Design the outer wall of a small vacuum furnace that evaporates metal, tilted up to 40 degrees from vertical. Heights count from the head plate's rear face.

- Head plate: 76.8 mm across, 0 to 2 mm; it carries the wall.
- Foil insulation inside: up to 76.8 mm across.
- Four rail heads, 76.8 mm across, at 149.3 to 151.8 mm: they push sideways with at most 10 N × sin 40° = 6.4 N.
- Seat ring: 76.8 mm across, 1 mm thick, underside at 153 mm. Its four lugs, 6 mm wide, reach 39.9 mm radius at 45, 135, 225 and 315 degrees and bring 10 N.
- Retainer: 0.5 mm springy sheet, 76.3 mm across, with four 4 mm lugs of the same reach and angles. It enters from the front, locks by a 15 degree turn with its underside at 156.3 mm, and must not work loose. Threads would seize.
- Water jacket outside: 81 mm bore.
- Heaters at 1,650 °C in use, and hotter in outgassing; 1e-10 mbar.
- 60 a year, without press tools.

Seat and retainer both need openings in the wall, so I cut them in flat 0.25 mm tantalum sheet by laser, then roll it and weld one seam. The tube is 160 mm long with 77 mm bore. That leaves 0.1 mm round the head plate and the rail heads, which can lean straight on it, and 1.75 mm to the water jacket.

Four notches, 6.4 mm wide and 7 mm deep, are open to the front. The seat ring's lugs stand on their floors: 2.5 N on 6 × 0.25 mm is 1.7 MPa.

From each notch a track 1.2 mm high runs sideways for the retainer's lug, and a 2.5 mm strip in front keeps the lug in. Nibs 0.5 mm high stand on the tracks' front and rear edges in turn. A flat sheet sees only 1.2 − 2 × 0.5 = 0.2 mm of common gap, so the 0.5 mm retainer must warp by 0.3 mm to pass. That holds it without a thread.

The model, in OpenSCAD:

```openscad
// Outer shield.

$fn = 360;

ROD_ANGLES = [45, 135, 225, 315];
PLATE_Z = 131.5;
PLATE_T = 2;
TOP_Z = 283.5;
FOIL = 0.1;
CRUCIBLE_WALL = 0.9;
DIMPLE = 0.5;
FRONT_SHIELDS = 2;
SHIELD_BORE = 77;
SHIELD_T = 0.25;
TOP_T = 1;
TOP_LUG_W = 6;
RETAINER_LUG_W = 4;
RETAINER_TURN = 15;
LUG_PLAY = 0.2;
TRACK_W = 1.2;
NIB = 0.5;
NIB_L = 3;
FINGER = 2.5;
RETAINER_Z = TOP_Z + CRUCIBLE_WALL + (FRONT_SHIELDS + 1) * DIMPLE - FOIL;
SHIELD_Z = PLATE_Z - PLATE_T;
CROWN_Z = RETAINER_Z + TRACK_W + FINGER;
SHIELD_L = CROWN_Z - SHIELD_Z;
r = (SHIELD_BORE + SHIELD_T) / 2;
eps = 0.01;

module make_tube(d, inside, length) {
    difference() {
        cylinder(d = d, h = length);
        translate([0, 0, -eps])
            cylinder(d = inside, h = length + 2 * eps);
    }
}

// [arc, z] points of a notch for the top ring's lug, with a track for the retainer's. The nibs stand on the
// tracks' front and rear edges in turn, so that the retainer must warp to pass them.
function bayonet(k) =
    let (
        side = TOP_LUG_W / 2 + LUG_PLAY,
        home = RETAINER_TURN * PI / 180 * r,
        gate = home - (RETAINER_LUG_W / 2 + LUG_PLAY),
        stop = home + (RETAINER_LUG_W / 2 + LUG_PLAY),
        floor_z = TOP_Z - TOP_T - SHIELD_Z,
        rear = RETAINER_Z - SHIELD_Z,
        front = RETAINER_Z + TRACK_W - SHIELD_Z,
        top = SHIELD_L + eps,
        track = k % 2 == 1
            ? [[gate - NIB_L, rear], [gate - NIB_L / 2, rear + NIB], [gate, rear], [stop, rear], [stop, front]]
            : [[stop, rear], [stop, front], [gate, front], [gate - NIB_L / 2, front - NIB], [gate - NIB_L, front]]
    )
    concat(
        [[-side, top], [-side, floor_z], [side, floor_z], [side, rear]],
        track,
        [[side, front], [side, top]]
    );

difference() {
    make_tube(SHIELD_BORE + 2 * SHIELD_T, SHIELD_BORE, SHIELD_L);
    for (k = [0 : len(ROD_ANGLES) - 1])
        rotate([0, 0, ROD_ANGLES[k]])
            translate([r, 0, 0])
                rotate([90, 0, 90])
                    linear_extrude(height = 10, center = true)
                        polygon([for (p = bayonet(k)) [r * sin(p[0] / r * 180 / PI), p[1]]]);
}
```
